We need the front wall of a pallet truck's battery box, 780 mm wide and from 30 to 808 mm above the floor. Taking heights from the floor and widths from the centre line: two forks, 180 wide with tops at 85 and top corners of R14, pass through at ±252.5; side plates meet its back at ±324.5 to ±336.5; side covers start 41 behind its front face, flush with its sides; and the lid's lower edge climbs rearward from 808 at 15.5°. An arch that stops the pallet stands on it at (±240, 190) and (±215, 390) and pushes with 4.4 kN in all. A camera is fixed at ±55, height 425; its 8 mm plug passes between, and 4 mm leads pass at (±237, 264). Hands touch the edges. 300 a year.

One sheet of 6 mm S235, laser cut and folded, gives the wall and both corners of the box. Its flanges run back 40 mm and stop 1 mm short of the side covers. Above 808 they carry on as small ears, cut to the lid's slope, which leaves a gap of no more than about 4 mm at the bends.

The arch's upper feet are the hard case, as they stand 110 mm from a side plate. Even with a full quarter of the push, 1.1 kN, on a cantilever strip 220 mm wide, the sheet sees 92 MPa.

The fork openings are 0.2 mm larger than the forks at the sides and top, close enough to weld. The arch gets four 9 mm holes for screws from inside the box. The camera's two M6 threads are tapped straight into the sheet, and the leads have 12 mm holes with room for grommets. Cut edges are broken by 0.3 mm, brushed by hand.

The part in CadQuery (millimetres):

```python
"""Front wall."""

import math
import cadquery as cq

SIDES = (-1, 1)
CLEAR = {3: 3.4, 4: 4.5, 5: 5.5, 6: 6.6, 8: 9, 10: 11, 12: 13.5, 16: 17.5}
EDGE_BREAK = 0.3  # brushed onto the laser-cut edges that a hand meets
GROMMET_HOLES = (12, 22)


def tan(degrees):
    return math.tan(math.radians(degrees))


FORK_Y, FORK_W, FORK_LOW, FORK_TOP, FORK_T, FORK_R = 252.5, 180, 30, 85, 6, 8
BOX_Y = 390
BOX_TOP = 808
WALL_T = 6
WALL_FLANGE = 40
LID_TILT = 15.5
ARCH_SCREWS = [(s * y, z) for y, z in ((240, 190), (215, 390)) for s in SIDES]
STRIP_Y = 237
STRIP_Z = 214
CAMERA_Z, CAMERA_PITCH = 425, 110
FRONT_WAYS = [(0, CAMERA_Z), *[(s * STRIP_Y, STRIP_Z + 50) for s in SIDES]]


def lid_line(x):
    """The height of the lid's lower edge."""
    return BOX_TOP - x * tan(LID_TILT)


r = FORK_R + WALL_T
height = BOX_TOP - FORK_LOW

# Bent sheet: the front with a flange on each side
inside = (
    cq.Workplane("XY", origin=(-WALL_FLANGE, 0, FORK_LOW))
    .box(WALL_FLANGE - WALL_T, 2 * (BOX_Y - WALL_T), height, centered=(False, True, False))
    .edges("|Z and >X")
    .fillet(r - WALL_T)
)
wall = (
    cq.Workplane("XY", origin=(-WALL_FLANGE, 0, FORK_LOW))
    .box(WALL_FLANGE, 2 * BOX_Y, height, centered=(False, True, False))
    .edges("|Z and >X")
    .fillet(r)
    .cut(inside)
)

# Ears that follow the tilted lid
for y in (BOX_Y, WALL_T - BOX_Y):
    ear = (
        cq.Workplane("XZ", origin=(0, y, 0))
        .polyline([
            (-WALL_FLANGE, BOX_TOP),
            (-r - 2, BOX_TOP),
            (-r - 2, lid_line(-r - 2)),
            (-WALL_FLANGE, lid_line(-WALL_FLANGE)),
        ])
        .close()
        .extrude(WALL_T)
    )
    wall = wall.union(ear)

# Fork openings, open at the bottom
forks = (
    cq.Workplane("YZ")
    .pushPoints([(s * FORK_Y, 0) for s in SIDES])
    .rect(FORK_W + 0.4, 2 * (FORK_TOP + 0.2))
    .extrude(-WALL_T)
    .edges("|X")
    .fillet(FORK_R + FORK_T)
)
wall = wall.cut(forks)

# Break the sheet's outline on both faces, but not the edges across its
# thickness or the tangent lines of the bends
wall = (
    wall.edges()
    .filter(lambda e: all(abs(e.Length() - length) > 0.01 for length in (WALL_T, height)))
    .chamfer(EDGE_BREAK)
)

# Screw, camera and cable holes
screws = cq.Workplane("YZ").pushPoints(ARCH_SCREWS).circle(CLEAR[8] / 2).extrude(-WALL_T)
camera = (
    cq.Workplane("YZ")
    .pushPoints([(s * CAMERA_PITCH / 2, CAMERA_Z) for s in SIDES])
    .circle(6 / 2)
    .extrude(-WALL_T)
)
ways = cq.Workplane("YZ").pushPoints(FRONT_WAYS).circle(GROMMET_HOLES[0] / 2).extrude(-WALL_T)

result = wall.cut(screws).cut(camera).cut(ways)
```
